In a servo's gear train this pinion turns with a brass wheel pressed onto it and drives the next wheel. Heights are from its own lower end face.

- Turns on a fixed 2 mm hardened pin, greased, at about 600 rpm
- Room along the pin: from −0.1 to 9.2
- The brass wheel's web lies from 0.2 to 3.0 and must neither slip nor slide up
- Drives a 44-tooth steel wheel, module 0.5, 20°, profile shift −0.5, at 13.75 mm centres and 4:1; its teeth lie from 5.2 to 8.7
- 0.37 N m at stall, in both directions
- Yearly need: 20,000

Ratio and centres call for 11 teeth of module 0.5, with +0.5 shift. At stall they carry 0.37 N m / 2.75 mm = 135 N over 3.5 mm, roughly 220 MPa at the roots, so this is a steel part.

The 2.03 mm bore leaves a rim of 1.36 mm under the roots, 1.27 times the tooth depth. Hardened right through, so small a gear could crack under this reversing load. I use 16MnCr5 with a case only about 0.1 mm deep on the working teeth. Rim and seat stay tough.

The teeth are hobbed over the full 9 mm. Over the lowest 3 mm their tips are turned down from 6.9 to 6.2 mm. These shortened teeth press into a matching hole in the wheel, so the drive does not rely on friction, and the step above them stops the wheel.

The part in CadQuery (millimetres):

```python
"""Pinion B."""

from math import acos, cos, radians, sin, tan
import cadquery as cq

PINION_AB = dict(module=0.5, count=11, shift=0.5, tip=6.9)
SEAT_AB_D = 6.2
REAMED_PLAY = 0.03
GEAR_CHAMFER = 0.2
PINION_B_L, PINION_B_SEAT = 9, 3
SECOND_PIN_D = 2


def polar(radius, angle):
    return radius * cos(angle), radius * sin(angle)


def tooth_gaps(length, module, count, shift, tip, angle=20, backlash=0.02):
    """The involute gaps that the hob cuts in a turned blank; a tooth is left on +x."""
    m, z, alpha = module, count, radians(angle)
    base, root, tip = m * z / 2 * cos(alpha), m * (z / 2 + shift - 1.25), tip / 2 + 0.02
    thickness = m * (radians(90) + 2 * shift * tan(alpha)) - backlash
    pitch = radians(360 / z)
    radii = [base + (tip - base) * (k / 4) ** 1.5 for k in range(5)]
    flank = [(r, thickness / (m * z) + tan(alpha) - alpha - tan(acos(base / r)) + acos(base / r)) for r in radii]
    foot, crest = flank[0][1], flank[-1][1]
    rising = [polar(r, half) for r, half in flank]
    falling = [polar(r, pitch - half) for r, half in reversed(flank)]
    gap = (
        cq.Workplane("XY")
        .moveTo(*polar(root, foot))
        .lineTo(*rising[0])
        .spline(rising[1:], includeCurrent=True)
        .lineTo(*polar(tip + m, pitch / 2))
        .lineTo(*falling[0])
        .spline(falling[1:], includeCurrent=True)
        .lineTo(*polar(root, pitch - foot))
        .threePointArc(polar(root, pitch / 2), polar(root, foot))
        .close()
        .extrude(length)
        .val()
    )
    return cq.Workplane("XY").polarArray(0, 0, 360, z).eachpoint(lambda loc: gap.moved(loc))


def half_section(points):
    """A turned outline through (diameter, z) points, ready to revolve."""
    return cq.Workplane("XZ").polyline([(d / 2, z) for d, z in points]).close()


def stepped_blank(bore, *steps):
    """(diameter, z) outline of a bored blank whose steps are (diameter, top z); both ends are chamfered."""
    c, (first, _), (last, length) = GEAR_CHAMFER, steps[0], steps[-1]
    corners = [point for (d, z), (then, _) in zip(steps, steps[1:]) for point in ((d, z), (then, z))]
    return [(bore, 0), (first - 2 * c, 0), (first, c), *corners, (last, length - c), (last - 2 * c, length), (bore, length)]


PINION_B_BLANK = stepped_blank(SECOND_PIN_D + REAMED_PLAY, (SEAT_AB_D, PINION_B_SEAT), (PINION_AB["tip"], PINION_B_L))

result = (
    half_section(PINION_B_BLANK)
    .revolve(360, (0, 0, 0), (0, 1, 0))
    .cut(tooth_gaps(PINION_B_L, **PINION_AB))
)
```
